- Job: the closed end wall of a long, see-through water bath at 37 °C.
- Datum: the underside of the bath's floor, on the bath's centre line; z up.
- Floor: acrylic, 158 mm wide and 8 mm thick; it butts against this wall.
- Two side walls, 8 mm thick, butt against it as well, from z = 0 to 160. Their outer faces are 174 mm apart. Along the top of their inner faces runs a rebate for the cover, 4 mm deep and 3 mm high.
- A loose 5 mm cover, 165 mm wide and with its four corners rounded to 10 mm as seen from above, rests with its underside at z = 157 and reaches 3.5 mm beyond this wall's inner face.
- Water stands up to z = 114.
- The deck below is at z = −8 and must not be touched.
- The joints must be watertight for years.
- 40 a year.

Floor and sides are acrylic and must be joined watertight, so this wall is cast acrylic too, cemented to them. At 40 a year it is routed from sheet.

It covers the full 174 mm, so both sides and the floor butt against one flat face. Water 106 mm deep presses with about 1 kPa at the bottom. Across the 158 mm span that bends an 8 mm wall to only 0.3 MPa. The thickness is there for the cover: a rebate 4 mm deep still leaves 4 mm of wall behind it.

The rebate is 166 mm wide and 3 mm high, which gives the cover 0.5 mm at each side. Its lower corners keep the cutter's 2.5 mm radius, which the cover's rounded corners clear.

The wall ends at z = 160, level with the sides, and has a skirt 7 mm below the floor's underside. That stops 1 mm above the deck.

CAD program (build123d, mm):

```python
"""Bath end, lying flat with its inner face up: y is the height over the floor's underside, and z = 0 the outer face."""

from build123d import *

BATH_W = 174
BATH_WALL = 8
WALL_H, SKIRT = 160, 7  # the end walls reach down past the floor
REBATE_W = 4
REBATE_DEEP = 3
INNER_W = BATH_W - 2 * BATH_WALL


def end_rebate_sketch():
    with BuildSketch() as rebate:
        with Locations((0, WALL_H + REBATE_DEEP)):
            RectangleRounded(INNER_W + 2 * REBATE_W, 4 * REBATE_DEEP, 2.5)
    return rebate.sketch


with BuildPart() as wall:
    with Locations((0, -SKIRT)):
        Box(BATH_W, WALL_H + SKIRT, BATH_WALL, align=(Align.CENTER, Align.MIN, Align.MIN))
    extrude(Pos(0, 0, BATH_WALL) * end_rebate_sketch(), -REBATE_W, mode=Mode.SUBTRACT)

result = wall.part
```
